In a small clockwork, the key's arbor needs a front bearing where it passes through a steel plate only 0.5 mm thick. The plate has a 4.1 mm hole in the floor of a 0.7 mm deep recess, 7.2 mm across, that opens to the rear. The arbor's journal is 3.2 mm, and its 3.8 mm shoulder stands 0.55 mm behind the recess's floor and should keep 0.15 mm of end float. A fixed wire crosses 1.3 mm in front of the plate, just below the journal. When fingers overwind the spring, the bearing takes about 19 N sideways; otherwise it turns at 25 rpm, oiled. Yearly need: 50,000.

A hole in 0.5 mm sheet is a poor bearing for a hand-turned arbor, so I add a brass sleeve that is 1.8 mm long in all. At 19 N its pressure is 19/(3.2 × 1.8) = 3.3 MPa, low for an oiled plain bearing.

It is headed from C260 wire and pierced, which wastes little brass at this volume, and C260 is ductile enough to be riveted afterwards. It is nickel plated.

A flange of 5.4 × 0.4 mm lies in the recess and takes the arbor's thrust, with the 0.15 mm float left behind it. The neck is 4.14 mm, tight in the 4.1 mm hole. In front, the collar is swelled to 4.4 mm over the plate while a pin keeps the bore at 3.3 mm, 0.1 mm over the journal. The collar stands out 0.9 mm, clear of the wire.

The model, in build123d:

```python
"""Arbor sleeve."""

from build123d import *

TIGHT = 0.04  # seats that are also knurled or staked
LEAD = 0.2  # chamfers on turned ends
SHEET = 0.5
BOSS_HOLE = 4.1
SLEEVE_D, SLEEVE_OUT, SLEEVE_BORE, SLEEVE_FLANGE_D, SLEEVE_FLANGE_T = 4.4, 0.9, 3.3, 5.4, 0.4


def half_section(points):
    """The sketch of a turned piece, from (diameter, z) points."""
    return Face(Wire.make_polygon([(d / 2, 0, z) for d, z in points]))


def sleeve_profile(riveted=True):
    """From the flange forward. Riveting swells the collar that stands out of the boss."""
    neck, face = BOSS_HOLE + TIGHT, SLEEVE_FLANGE_T + SHEET
    length = face + SLEEVE_OUT * (1 if riveted else round((SLEEVE_D**2 - SLEEVE_BORE**2) / (neck**2 - SLEEVE_BORE**2), 1))
    collar = [(neck, face), (SLEEVE_D, face), (SLEEVE_D, length - LEAD), (SLEEVE_D - 2 * LEAD, length)] if riveted else [(neck, length - LEAD), (neck - 2 * LEAD, length)]
    return [(SLEEVE_BORE + LEAD / 2, 0), (SLEEVE_FLANGE_D, 0), (SLEEVE_FLANGE_D, SLEEVE_FLANGE_T), (neck, SLEEVE_FLANGE_T), *collar, (SLEEVE_BORE, length), (SLEEVE_BORE, LEAD / 4)]


riveted = True

with BuildPart() as sleeve:
    revolve(half_section(sleeve_profile(riveted)))

result = sleeve.part
```
